A drone's camera is a barrel 24 mm across, split lengthwise through its pitch axis; this is the rear half. It must shed the module's 1 W, clamp the pitch motor's shaft and stop the tilt.

Positions run along the axis from the gimbal's centre plane. The motor, 19 mm across, turns between -13.2 and -7.5. Its 6 mm shaft, with a flat 2.5 off the axis facing rearward, ends at -3.5; the module's lead comes through its bore. The fixed barrel that holds the motor ends at -13.5, and the camera must turn clear of it. A sensor board, 11.5 by 17.6 mm, is centred at +6 with its back 2 mm behind the split. On it a 7 mm square processor reaches 3.2 mm, under a 1 mm gap pad to be squeezed by 0.2. Four 2.2 mm screws pass into the front half, at -3.6 and ±6.5 across, and at +6 and ±6.8. Round the two at -3.6 the front half has pilots 4 mm across, which reach 0.6 mm behind the split. A fixed 2 mm pin at -11.5, 4 above the axis and reaching to 9.8 behind it, must stop the camera 92° down and 27° up. The barrel ends at +21. Open air; 1,000 a year.

The heat decides the material: 6061-T6 leads it from the processor to the air, where plastic would hold it in. The half shell is milled in three set-ups, its fins last, and anodised.

Six gaps 2 mm wide leave fins of 1.2 mm. Their twelve flanks, of about 110 mm² each before the screw heads' recesses are cut, keep some 1,100 mm², against 490 for smooth skin over the same length. They end 5 mm behind the split, and the screw heads bear on that floor. A pocket 4.0 mm deep brings the metal to within 0.8 mm of the processor, which squeezes the pad by 0.2; 1 mm of metal remains above it. A shallower pocket takes the board.

The shaft lies in a half-round seat with a flat that keys the camera to it. Near the shaft the split face is cut back 0.3 mm, so the screws close on the shaft before the halves touch. The skirt round the motor has 1.6 mm walls, and a notch 2.9 mm deep in it meets the stop pin at both ends of the tilt.

The part in FreeCAD (millimetres):

```python
"""Camera back."""

import math

import FreeCAD as App
import Part
from FreeCAD import Vector

TAP_CLEAR = 2.4
TAP_HEAD_ROOM = 4.6
PITCH_RANGE = (-92, 27)
GM_D = 19
GM_L = 8
GM_SHAFT = 6
GM_SHAFT_L = 4
GM_FLAT = 2.5
GM_BASE = 2  # the part of the motor that stands still
CUP_BACK = 5.5
STOP_PIN_Y = -11.5
STOP_PIN_Z = 4
STOP_PIN_D = 2
STOP_PLAY = 0.4
BARREL_D, CAP_Y = 24, -21
PITCH_SEAT = CAP_Y + CUP_BACK
PITCH_MOUTH = PITCH_SEAT + GM_BASE  # the camera's skirt covers the rest of the pitch motor
SKIRT_Y, SHELL_IN, SHELL_DOME, SHELL_OUT, SHELL_WALL = PITCH_MOUTH + 0.5, PITCH_SEAT + GM_L, 15.5, 21, 1.6
LENS_Y, LENS_D, SENSOR_X, SENSOR_T = 6, 8, 1, 1
FIN_T, FIN_GAP, FIN_FLOOR = 1.2, 2, 5  # the aluminium back sheds the module's heat; its screws bear on the fins' floor
FIN_PITCH = FIN_T + FIN_GAP
FIN_GAPS = [LENS_Y + FIN_PITCH * (k + 0.5) for k in range(-4, 2)]
SENSOR_SCREWS = [(LENS_Y, -6.8), (LENS_Y, 6.8)]  # through the back and the sensor board
SHELL_SCREWS, SHELL_PILOT, PILOT_SEAT = [(LENS_Y - 3 * FIN_PITCH, s * 6.5) for s in (-1, 1)], 0.6, 4.2
SHELL_SLIT, SLIT_END = 0.3, LENS_Y - LENS_D / 2  # lets the screws draw the halves onto the shaft
SHAFT_SEAT_END, PITCH_NOTCH_DEPTH = SHELL_IN + GM_SHAFT_L + 0.5, STOP_PIN_Y + STOP_PIN_D / 2 + STOP_PLAY - SKIRT_Y
CHIP_TOP = 3.2
CHIP_PAD_T = 1
CHIP_PAD_SQUEEZE = 0.2
BACK_POCKETS, POCKET_R = [((-0.8, 12.8), 9.6, SENSOR_X + SENSOR_T), ((SHAFT_SEAT_END - 1, 11), 4, CHIP_TOP + CHIP_PAD_T - CHIP_PAD_SQUEEZE)], 2  # y, half height, depth: for the board, and for processor and lead

ALONG_Y = Vector(0, 1, 0)


def rod(spots, d, x0, x1):
    """Straight pins or holes from x0 up to x1."""
    return [Part.makeCylinder(d / 2, x1 - x0, Vector(x0, y, z), Vector(1, 0, 0)) for y, z in spots]


def turned(x, y, angle):
    c, s = math.cos(math.radians(angle)), math.sin(math.radians(angle))
    return x * c - y * s, x * s + y * c


def box(x, y, z):
    """A block between the given limits."""
    return Part.makeBox(x[1] - x[0], y[1] - y[0], z[1] - z[0], Vector(x[0], y[0], z[0]))


def slab(x, y, z, radius):
    """A block between the given limits, with its edges along x rounded."""
    block = box(x, y, z)
    edges = [e for e in block.Edges if e.BoundBox.YLength < 0.01 and e.BoundBox.ZLength < 0.01]
    return block.makeFillet(radius, edges)


def centred(middle, size):
    return middle - size / 2, middle + size / 2


def stop_notch(angles, first, last, inner, outer):
    """Corners of the room that the stop pin sweeps: its two flanks, which lie first and last beside the radii at these angles."""
    return [turned(inner, first, angles[0]), turned(outer, first, angles[0]), turned(outer, 0, sum(angles) / 2), turned(outer, last, angles[1]), turned(inner, last, angles[1])]


def barrel():
    """Back half of the camera's barrel, with the skirt round the pitch motor."""
    r = BARREL_D / 2
    corners = [Vector(0, SHELL_OUT, 0), Vector(0, SKIRT_Y, 0), Vector(r, SKIRT_Y, 0), Vector(r, SHELL_DOME, 0)]
    edges = [Part.LineSegment(a, b).toShape() for a, b in zip(corners, corners[1:])]
    dome = Part.Ellipse(Vector(0, SHELL_DOME, 0), r, SHELL_OUT - SHELL_DOME)
    edges.append(Part.ArcOfEllipse(dome, 0, math.pi / 2).toShape())
    profile = Part.Face(Part.Wire(edges))
    profile.rotate(Vector(0, 0, 0), ALONG_Y, -90)
    return profile.revolve(Vector(0, 0, 0), ALONG_Y, 180).removeSplitter()


def pitch_notch():
    """The stop pin's room in the back half's skirt."""
    corners = stop_notch(PITCH_RANGE, STOP_PIN_Z - STOP_PIN_D / 2, STOP_PIN_Z + STOP_PIN_D / 2, GM_D / 2 - 1, BARREL_D)
    points = [Vector(x, SKIRT_Y, z) for x, z in corners]
    return Part.Face(Part.makePolygon(points + points[:1])).extrude(Vector(0, PITCH_NOTCH_DEPTH, 0))


r = BARREL_D / 2
# the shaft's flat keys the camera
seat = Part.makeCylinder(GM_SHAFT / 2, SHAFT_SEAT_END - SHELL_IN, Vector(0, SHELL_IN, 0), ALONG_Y)
seat = seat.common(box((-GM_SHAFT, GM_FLAT), (SHELL_IN - 1, SHAFT_SEAT_END + 1), (-GM_SHAFT, GM_SHAFT)))

shell = barrel()
shell = shell.cut(Part.makeCylinder(r - SHELL_WALL, SHELL_IN - SKIRT_Y, Vector(0, SKIRT_Y, 0), ALONG_Y))  # the pitch motor's room
shell = shell.cut(seat)
shell = shell.cut(pitch_notch())
for y, half, depth in BACK_POCKETS:
    shell = shell.cut(slab((0, depth), y, (-half, half), POCKET_R))
shell = shell.cut(box((0, SHELL_SLIT), (SKIRT_Y, SLIT_END), (-r, r)))
for y in FIN_GAPS:
    shell = shell.cut(box((FIN_FLOOR, r), centred(y, FIN_GAP), (-r, r)))
shell = shell.cut(rod(SHELL_SCREWS + SENSOR_SCREWS, TAP_HEAD_ROOM, FIN_FLOOR, r))
shell = shell.cut(rod(SHELL_SCREWS + SENSOR_SCREWS, TAP_CLEAR, 0, FIN_FLOOR))
shell = shell.cut(rod(SHELL_SCREWS, PILOT_SEAT, 0, SHELL_PILOT + SHELL_SLIT))  # the pilots don't bottom

result = shell.removeSplitter()
Part.show(result)
```
